- Points into the wind and turns a sensor's shaft; 8,000 a year.
- Datum: the shaft's axis and top end, z = 0.
- Shaft: 5 mm, with a flat leaving 4.4 mm down to z = -19. A notch leaving 3.9 mm runs from z = -4.2 to -9.2, for an M3 × 6 set screw.
- Fixed spigot round the shaft: 12 mm across at its top, z = -21; 12.5 mm at z = -46.5. Below it a neck 16.5 mm across starts at z = -48.5. Keep rain out without rubbing.
- Counterweight: 23 g, its centre 7 mm outside its shoulder, on an M6 stem 22 mm long. The rotor must balance on the axis.
- Turn at 1 m/s when 30 degrees off the wind, against about 0.05 N·mm of drag.
- Survive 50 m/s broadside at -30 °C.
- Stay within 170 mm of the axis and 73 mm above the shaft.
- Sun and rain, up to 50 °C.

A fin of about 5,500 mm², centred 90 mm behind the axis, gives 0.15 N·mm at 1 m/s, three times the drag. It sweeps a radius of 147 mm. The gust puts 12 N on it; the worst stress is estimated at 15 MPa and is still to be tested.

Hub, arms and fin are one black ABS moulding, parted in the plane of the 2.5 mm fin. One slide cores the hub and the tail arm's pockets, and another the nose. The tail arm starts 13.5 mm thick and would sink if solid, so seven short pockets lighten it from below. The ribs between them keep it stiff in twist.

The hub's bore clears the spigot by just under 1 mm, and a 23.4 mm skirt throws water past the neck. The D-shaped socket fits the shaft's flat, with an M3 thread in line with the notch.

The nose ends 49 mm ahead of the axis, where the counterweight gives 23 g × 56 mm = 1,290 g·mm against the tail. Its M6 thread is 24 mm deep.

The model, in CadQuery:

```python
"""Vane. Here z = 0 is the axis of the arms, 6 mm below the shaft's top end; the tail points toward +x."""

from math import radians, tan
import cadquery as cq

DRAFT = 0.6
WALL = 2.4
SET_D = 3
SET_PITCH = 0.5
HUB_D, HUB_TOP, HUB_DROP, HUB_CROWN, HUB_EDGE = 17.6, 9, 39.5, 0.3, 0.6
SKIRT_D, SKIRT_H, SKIRT_LAND = 23.4, 3.4, 0.5
HUB_BORE = 14.4
SOCKET_D, SOCKET_DROP, SOCKET_TOP, SOCKET_RIB = 8.6, 12, 6, 1.2
SOCKET_PLAY, SOCKET_LEAD = 0.1, 0.6
SET_BOSS = 6  # round the set screw, on the hub's +y side
NOSE_D, NOSE_L, ARM_BLEND = 12, 49, 0.5
TAIL_D, TAIL_TIP_D, TAIL_L, TAIL_DROOP = 13.5, 2.4, 120, 0.9
POCKET_X, POCKET_PITCH, POCKET_RIB, POCKETS = 12.2, 11, 2, 7  # the tail arm is too thick to mould solid
POCKET_W, POCKET_TOP, POCKET_LAND = 0.36, 0.22, -0.44  # as shares of the arm's diameter; heights from its axis
POCKETS_L = POCKETS * POCKET_PITCH
FIN_T, FIN_H, FIN_EDGE = 2.5, 57.7, 1
LOBE_X, LOBE_H, LEAD_X, LEAD_SWEEP = 17.5, 18.3, 38, 45
TRAIL_X, TRAIL_DROP, TRAIL_SWEEP = 121.5, 3.5, 27
FIN_RADII = [11, 11, 11, 9.5, 7]
STEM_D, STEM_PITCH, STEM_L = 6, 1, 22  # M6; its length balances the tail
NOSE_THREAD, NOSE_DRILLED = STEM_L + 2, STEM_L + 5  # depths in the nose arm
HEAD_D = 5
FLAT_AF = 4.4


def make_fin():
    points = [(LOBE_X, LOBE_H), (LEAD_X, LOBE_H), (LEAD_X + (FIN_H - LOBE_H) * tan(radians(LEAD_SWEEP)), FIN_H),
              (TRAIL_X + (FIN_H + TRAIL_DROP) * tan(radians(TRAIL_SWEEP)), FIN_H), (TRAIL_X, -TRAIL_DROP)]
    fin = cq.Workplane("XZ").polyline([*points[::-1], (LOBE_X, 0)]).close().extrude(FIN_T / 2, both=True)
    for (x, z), radius in zip(points, FIN_RADII):
        fin = fin.edges("|Y").edges(cq.selectors.NearestToPointSelector((x, 0, z))).fillet(radius)
    return fin.faces("|Y").edges().fillet(FIN_EDGE)


def make_hub_room():
    """The hollow of the hub, round a ribbed socket for the shaft."""
    roof = HUB_TOP - WALL
    room = cq.Workplane("XY", origin=(0, 0, -HUB_DROP)).circle(HUB_BORE / 2).extrude(HUB_DROP + roof, taper=DRAFT)
    socket_plane = cq.Workplane("XY", origin=(0, 0, -SOCKET_DROP))
    socket = socket_plane.circle(SOCKET_D / 2).extrude(SOCKET_DROP + roof, taper=-DRAFT)
    rib = socket_plane.rect(SOCKET_RIB, HUB_D).extrude(SOCKET_DROP + roof, taper=-DRAFT)
    boss = (
        cq.Workplane("XY", origin=(0, HUB_BORE / 2, -SET_BOSS / 2))
        .rect(SET_BOSS, HUB_BORE)
        .extrude(SET_BOSS / 2 + roof, taper=-DRAFT)
    )
    flat = (
        cq.Workplane("XY", origin=(0, FLAT_AF + SOCKET_PLAY / 2, -SOCKET_DROP))
        .rect(2 * HEAD_D, HEAD_D)
        .extrude(SOCKET_DROP + SOCKET_TOP)
    )
    shaft = socket_plane.circle((HEAD_D + SOCKET_PLAY) / 2).extrude(SOCKET_DROP + SOCKET_TOP).cut(flat)
    lead = cq.Solid.makeCone(HEAD_D / 2 + SOCKET_LEAD, HEAD_D / 2 - SOCKET_LEAD, 2 * SOCKET_LEAD,
                             pnt=cq.Vector(0, 0, -SOCKET_DROP))
    return room.cut(socket).cut(rib).cut(boss).union(shaft).union(cq.Workplane(obj=lead))


def tail_d(x):
    return TAIL_D - (TAIL_D - TAIL_TIP_D) * x / TAIL_L


def tail_z(x, share):
    return share * tail_d(x) - x * tan(radians(TAIL_DROOP))


def make_tail_pockets():
    """Short, round-ended pockets in a narrow flat under the tail arm; the ribs between them keep it stiff against twist."""
    length = POCKET_PITCH - POCKET_RIB
    start, end = POCKET_X + 1, POCKET_X + POCKETS_L
    pockets = (
        cq.Workplane("XZ")
        .polyline([(start, -TAIL_D), (end, -TAIL_D), (end, tail_z(end, POCKET_LAND)), (start, tail_z(start, POCKET_LAND))])
        .close()
        .extrude(TAIL_D / 4, both=True)
    )
    for n in range(POCKETS):
        x = POCKET_X + n * POCKET_PITCH + length / 2
        pocket = (
            cq.Workplane("XY", origin=(x, 0, tail_z(x, POCKET_TOP)))
            .slot2D(length, POCKET_W * tail_d(x))
            .extrude(-TAIL_D, taper=-DRAFT)
            .faces(">Z").edges().fillet(POCKET_W * tail_d(x) / 3)
        )
        pockets = pockets.union(pocket)
    return pockets


def make_nose_bore():
    """Cored up to the hub, at the size from which the counterweight's thread is drilled and tapped."""
    return (
        cq.Workplane("YZ", origin=(-NOSE_L, 0, 0))
        .circle((STEM_D - STEM_PITCH) / 2)
        .extrude(NOSE_L - HUB_D / 2, taper=DRAFT)
    )


tapped = True

hub = (
    cq.Workplane("XZ")
    .polyline([(0, -HUB_DROP), (SKIRT_D / 2, -HUB_DROP), (SKIRT_D / 2, SKIRT_LAND - HUB_DROP),
               (HUB_D / 2, SKIRT_H - HUB_DROP), (HUB_D / 2, HUB_TOP), (0, HUB_TOP + HUB_CROWN)])
    .close()
    .revolve(360, (0, 0, 0), (0, 1, 0))
    .edges("%CIRCLE").edges(">Z").fillet(HUB_EDGE)
)
nose = cq.Workplane("YZ").circle(NOSE_D / 2).extrude(-NOSE_L)
tail = cq.Workplane(obj=cq.Solid.makeCone(TAIL_D / 2, TAIL_TIP_D / 2, TAIL_L)).rotate(
    (0, 0, 0), (0, 1, 0), 90 + TAIL_DROOP)

vane = hub.union(nose).union(tail).edges("%BSPLINE").fillet(ARM_BLEND)
vane = vane.union(make_fin())
vane = vane.cut(make_hub_room()).cut(make_tail_pockets()).cut(make_nose_bore())
vane = vane.cut(cq.Workplane("XZ").circle((SET_D if tapped else SET_D - SET_PITCH) / 2).extrude(-HUB_D))
if tapped:
    nose_end = cq.Workplane("YZ", origin=(-NOSE_L, 0, 0))
    drilled = nose_end.circle((STEM_D - STEM_PITCH) / 2).extrude(NOSE_DRILLED)
    thread = nose_end.circle(STEM_D / 2).extrude(NOSE_THREAD)
    vane = vane.cut(drilled.union(thread))

result = vane
```
